The workhead of a tool grinder, which holds the cutter being sharpened, swivels a full turn on this part and is moved with it along the table. The table is 130 mm wide, with one T-slot in its middle, 14 mm wide at the throat and suited to M10 bolts; 27 mm above the table's top the workhead's upright rests on a joint 96 mm across, with a 40 mm socket 5.5 mm deep and an M12 clamp stud, and a degree scale 11 mm wide and 96 mm outside wraps the part just under that joint. Tools weigh up to 5 kg, the wheel can push one across the table with 60 N at 230 mm above it, the square setting must return after each move, and 300 are needed a year.

All bolts lie in one slot, so only the foot's width resists tipping across the table. The moment is 60 x 0.23 = 13.8 N·m. The flange is about 114 mm across, so 13.8 / 0.057 = 242 N of bolt pull balances it, and it still fits on the 130 mm table.

Two M10 bolts stand 58 mm from the centre, just outside the swivel joint, where a spanner reaches them. The flange narrows toward them and is 14 mm thick under their washers.

A tongue 13.96 mm wide and 80 mm long brings the foot back square. Its 0.04 mm of play allows 0.04 / 80 rad, or 0.03 degrees.

The round top carries the scale and a 39.96 mm spigot. The M12 stud's hole starts in the spigot and ends 4.5 mm above the sole.

Sand-cast iron suits this thick, stepped shape; sole, tongue and joint are milled.

CAD program (CadQuery, mm):

```python
"""Workhead foot. It stands on z = 0, with a tongue for T-slot 14."""

from math import cos, radians, sin
import cadquery as cq

FIT = 0.04  # running clearance, off the shaft
DRAFT = 1.5
SKIM = 1.5
PITCH = {3: 0.5, 4: 0.7, 5: 0.8, 6: 1, 8: 1.25, 10: 1.5, 12: 1.75, 16: 2}
CLEARANCE = {2.5: 2.9, 3: 3.4, 4: 4.5, 5: 5.5, 6: 6.6, 8: 9, 10: 11, 12: 13}
WAY_Z = 101
SADDLE_H = 39
SADDLE_TOP = WAY_Z + SADDLE_H
TABLE_H = 34
GUIDE_H = 28  # profile rail 15 with square carriages
TABLE_Z = SADDLE_TOP + GUIDE_H
TABLE_TOP = TABLE_Z + TABLE_H
SLOT_THROAT = 14
SPIGOT_D = 40
SPIGOT_H = 5
STUD_TAP = 24
SCALE_T = 0.76
FOOT_D, FOOT_L, FOOT_END, FOOT_H, FOOT_BOLTS = 115, 150, 34, 14, (-58, 58)
TONGUE_H, FOOT_TONGUE_L, FOOT_STOCK, NUT_SEAT = 4, 80, 6, {10: 21, 12: 26}
TURRET_D = 96
TURRET_Z = 229


def polar(radius, angle):
    return radius * cos(radians(angle)), radius * sin(radians(angle))


def tap(body, d, at, depth):
    """Blind threads, with two pitches of core hole under them."""
    return (
        body.copyWorkplane(cq.Workplane("XY", origin=at))
        .pushPoints([(0, 0)])
        .cboreHole(round(d - PITCH[d], 1), d, depth, depth + 2 * PITCH[d])
    )


def band_seat(d):
    return d / 2 - SCALE_T - 0.03


def foot_flange(stock):
    """As cast, with stock under its sole."""
    x, y = polar(FOOT_D / 2, 36)
    return (
        cq.Workplane("XY", origin=(0, 0, -FOOT_STOCK))
        .moveTo(FOOT_END / 2, -FOOT_L / 2)
        .lineTo(x, -y)
        .threePointArc((FOOT_D / 2, 0), (x, y))
        .lineTo(FOOT_END / 2, FOOT_L / 2)
        .lineTo(-FOOT_END / 2, FOOT_L / 2)
        .lineTo(-x, y)
        .threePointArc((-FOOT_D / 2, 0), (-x, -y))
        .lineTo(-FOOT_END / 2, -FOOT_L / 2)
        .close()
        .extrude(FOOT_STOCK + FOOT_H + SKIM, taper=2 * DRAFT)
        .faces(">Z")
        .edges()
        .fillet(1.5)
        .intersect(
            cq.Workplane("XY", origin=(0, 0, -stock))
            .box(FOOT_L, FOOT_L, FOOT_L + stock, centered=(True, True, False))
        )
    )


top, bolts = TURRET_Z - TABLE_TOP, [(0, y) for y in FOOT_BOLTS]
foot = (
    foot_flange(0)
    .union(cq.Workplane("XY").circle(band_seat(TURRET_D)).extrude(top))
    .union(cq.Workplane("XY").circle((SPIGOT_D - FIT) / 2).extrude(top + SPIGOT_H))
    .union(cq.Workplane("XY").rect(SLOT_THROAT - FIT, FOOT_TONGUE_L).extrude(-TONGUE_H))
)
foot = (
    foot.copyWorkplane(cq.Workplane("XY", origin=(0, 0, FOOT_H + SKIM)))
    .pushPoints(bolts)
    .cboreHole(CLEARANCE[10], NUT_SEAT[10], SKIM, FOOT_H + SKIM)
)
foot = tap(foot, 12, (0, 0, top + SPIGOT_H), STUD_TAP)

result = foot
```
